Between a small motor and an overload clutch, a toy's gear train needs one intermediate reduction of 3.8:1 on each side of a common shaft. The shaft is fixed steel, 2 mm across, and bearing faces at -0.15 and 6.45 mm bound the room along it. The motor's nylon pinion has 10 teeth of module 0.5, shifted by 0.35, stands 12.175 mm away and covers 0 to 2.6 mm. The clutch's nylon wheel has 38 unshifted teeth, also 12.175 mm away, from 2.8 to 5.8 mm. The part turns at about 1,760 rpm and carries up to 6.4 mN m before the clutch slips. Two trains in each toy make 200,000 a year.

Two nylon neighbours and a speed of 1,760 rpm point to acetal: the unlike pair runs quietly with little grease, and acetal slides well on the steel shaft.

Both rows of teeth are one moulding. The wheel has 38 teeth and is 2.3 mm wide, which ends it 0.5 mm short of the clutch wheel. The pinion on top has 10 teeth over 4 mm, so it covers the clutch wheel's full 3 mm. A shift of 0.35 thickens its roots, where a plain 10-tooth gear would be undercut. At the clutch's limit a tooth carries 6.4/2.5 = 2.6 N, a light load.

The bore is 2.08 mm and runs through all 6.3 mm, three times the shaft's diameter, so the gear does not wobble. That length leaves 0.3 mm of end play between the bearing faces. The wheel's teeth are slightly long, which keeps them in mesh if the moulded cases set the shafts a little too far apart.

CAD program (CadQuery, mm):

```python
"""Compound gear."""

import math
import cadquery as cq

PIN = 2
RUN = 0.08
PIN_FREE = PIN + RUN
MODULE = 0.5
PINION = 10
WHEEL = 38
SHIFT = 0.35
GEAR_TOP = 6.3


def polar(r, angle):
    return r * math.cos(math.radians(angle)), r * math.sin(math.radians(angle))


def tooth_angle(module, teeth, shift, r):
    """Half the angle that an involute tooth spans at that radius; pressure angle 20 degrees."""
    base, alpha = module * teeth / 2 * math.cos(math.radians(20)), math.radians(20)
    at = math.acos(min(base / r, 1))
    return (math.pi / 2 + 2 * shift * math.tan(alpha) - 0.07) / teeth + math.tan(alpha) - alpha - math.tan(at) + at


def gear(teeth, shift=0, module=MODULE):
    """A spur gear's outline, with a tooth on X. The wheels' teeth are long, so that they stay in mesh with the shafts 0.2 too far apart."""
    root, tip = module * (teeth / 2 + shift - 1.35), module * (teeth / 2 + shift + (0.8 if shift else 1.1))
    foot = module * teeth / 2 * math.cos(math.radians(20))
    flank = [(r, math.degrees(tooth_angle(module, teeth, shift, r))) for r in (foot, (foot + tip) / 2, tip)]
    outline = cq.Workplane("XY")
    for k in range(teeth):
        at = 360 * k / teeth
        up, down = ([polar(r, at + way * a) for r, a in flank] for way in (-1, 1))
        outline = outline.lineTo(*up[0]) if k else outline.moveTo(*up[0])
        outline = (
            outline.threePointArc(up[1], up[2])
            .lineTo(*down[2])
            .threePointArc(down[1], down[0])
            .lineTo(*polar(root, at + flank[0][1]))
            .lineTo(*polar(root, at + 360 / teeth - flank[0][1]))
        )
    return outline.close()


wheel = (
    gear(WHEEL)
    .extrude(2.3)
    .union(gear(PINION, SHIFT).extrude(GEAR_TOP - 2.3).translate((0, 0, 2.3)))
    .faces(">Z")
    .workplane(origin=(0, 0, 0))
    .hole(PIN_FREE)
)

result = wheel
```
